Under the belly of a small walking toy, three coloured LEDs shine down from a round lamp board, and this part covers them and spreads their light as a jewel-like lamp. Measured from the board's underside, the floor is about 18 mm below and a pair of 0.9 mm leads plugs in 1.6 mm below; the part sits in a recess of 16.8 mm radius with three arms 6 mm wide, and 2.3 mm screws at 18.7 mm radius, 120 degrees apart, come up from below into the frame. The board is a disc 21 mm across, and its three drilled spokes, 5.4 mm wide, reach out to these screws. The part carries no load beyond its own weight and the screws' clamping, is used indoors, and 200,000 are needed a year.

Clear polystyrene suits a sheltered lamp cover: it is cheap, bright and moulds sharp edges. It is brittle, so I keep it well off the floor. The dome reaches 8.1 mm below the board, which leaves about 10 mm.

The cap is 32 mm across and built from rings of flat triangles, 20 corners to a ring. Each ring is turned half a facet from the last, which makes diamonds that break up the three points of light. The inside follows the outside at 1.2 to 1.6 mm, which avoids thick spots. That leaves nearly 7 mm of depth in the middle for LEDs and leads.

A 1.3 mm flange lies against the board's three spokes. Its three ears are 5.4 mm wide, 0.3 mm clear of the recess on each side, and have 2.6 mm holes. The same three screws can therefore clamp dome and board together. The mould parts in the flange, and the sides lean inward for release.

The model, in CadQuery:

```python
"""Light dome. z runs up from about the floor; the board's underside is at DOME_SEAT, z = 18.3, and the dome hangs below it."""

import math
import cadquery as cq


def turned(x, y, degrees):
    c, s = math.cos(math.radians(degrees)), math.sin(math.radians(degrees))
    return x * c - y * s, x * s + y * c


CLEAR_D = 2.6
WELL_D = 5.0
POSTS = (-30, 90, 210)
POST_R = 18.7
RING_Z = 15.5
LAMP_T = 1.2
LAMP_Z = 19.5
DOME_R, DOME_Z, DOME_SEAT, DOME_T, DOME_FACETS = 16, 10.2, LAMP_Z - LAMP_T, 1.3, 20


def around(radius, azimuths):
    """Places on a circle; azimuth 0 is straight ahead, 90 the robot's left."""
    return [turned(0, -radius, a) for a in azimuths]


def level(z):
    return cq.Workplane("XY", origin=(0, 0, z))


def lamp_plate(z, radius, ear_d, thickness):
    """A disc with an ear at each post."""
    return (
        level(z)
        .circle(radius)
        .extrude(thickness)
        .polarArray(POST_R - 2, POSTS[0] - 90, 360, len(POSTS))
        .slot2D(4 + ear_d, ear_d)
        .extrude(thickness)
    )


def dome_form(inset=0.0):
    """A cap of diamond facets: each ring of corners stands half a facet further round than the last."""
    rows = ((DOME_R, DOME_SEAT + inset), (DOME_R - 0.3, RING_Z - 0.3), (13.6, 13.3), (11.2, 12.3), (8.6, 11.2), (5.6, 10.7), (2.6, DOME_Z))
    rings = [[cq.Vector(*turned(r - inset * r / DOME_R, 0, 360 * (k + 0.3 + j / 2) / DOME_FACETS), z + inset * (0.5 if r > 15 else 0.9)) for k in range(DOME_FACETS)]
             for j, (r, z) in enumerate(rows)]
    facets = [facet for a, b in zip(rings, rings[1:]) for k in range(DOME_FACETS) for facet in ((a[k - 1], a[k], b[k - 1]), (b[k - 1], a[k], b[k]))]
    faces = [cq.Face.makeFromWires(cq.Wire.makePolygon(corners, close=True)) for corners in (rings[0], rings[-1], *facets)]
    return cq.Workplane(obj=cq.Solid.makeSolid(cq.Shell.makeShell(faces)).fix())


plate = (
    lamp_plate(DOME_SEAT, DOME_R + 0.4, WELL_D + 0.4, -DOME_T)
    .pushPoints(around(POST_R, POSTS))
    .circle(CLEAR_D / 2)
    .cutBlind(-DOME_T)
)

result = dome_form().union(plate).cut(dome_form(DOME_T))
```
